On a ball screw's 4 mm journal, a lock nut must clamp the inner rings of two bearings with about 375 N, but a fixed wall stands between nut and bearings, and this part carries the clamp force through it while turning with the screw. Measured from the outer inner ring's face, which spans 4 to 5.6 mm in diameter, the wall lies from 5.3 to 11 mm and has a 5.4 mm hole; the journal's M4 × 0.5 thread runs from 13 to 19.2 mm, and the nut is 7 mm across flats and 3.2 mm thick. The drive runs at up to 1,050 rpm indoors, and 200 pieces are needed a year.

The nut is too large for the wall's hole, so it has to sit beyond the wall and push through a sleeve. A turned sleeve of 303 stainless does this without a coating that would change its length.

It is 14.5 mm long. That puts the nut 3.5 mm clear of the wall and wholly on the thread, with 1.5 mm of thread to spare on each side.

The outside is 5 mm, which leaves 0.2 mm all round in the wall's hole, and the bore is 4.1 mm to slip over the journal. The end faces carry the clamp force: between 4.1 and 4.8 mm diameter they have 4.9 mm², so 375 N gives 77 MPa, well within the steel's yield. The outer edges are broken by only 0.1 mm, because a larger chamfer would eat into that narrow face.

The model, in CadQuery:

```python
"""Spacer."""

import cadquery as cq

COLLAR_D, SPACER_BORE, SPACER_L, SPACER_EDGE = 5, 4.1, 14.5, 0.1

result = (
    cq.Workplane("XY")
    .circle(COLLAR_D / 2)
    .extrude(SPACER_L)
    .edges("%CIRCLE")
    .chamfer(SPACER_EDGE)
    .faces(">Z")
    .workplane()
    .hole(SPACER_BORE)
)
```
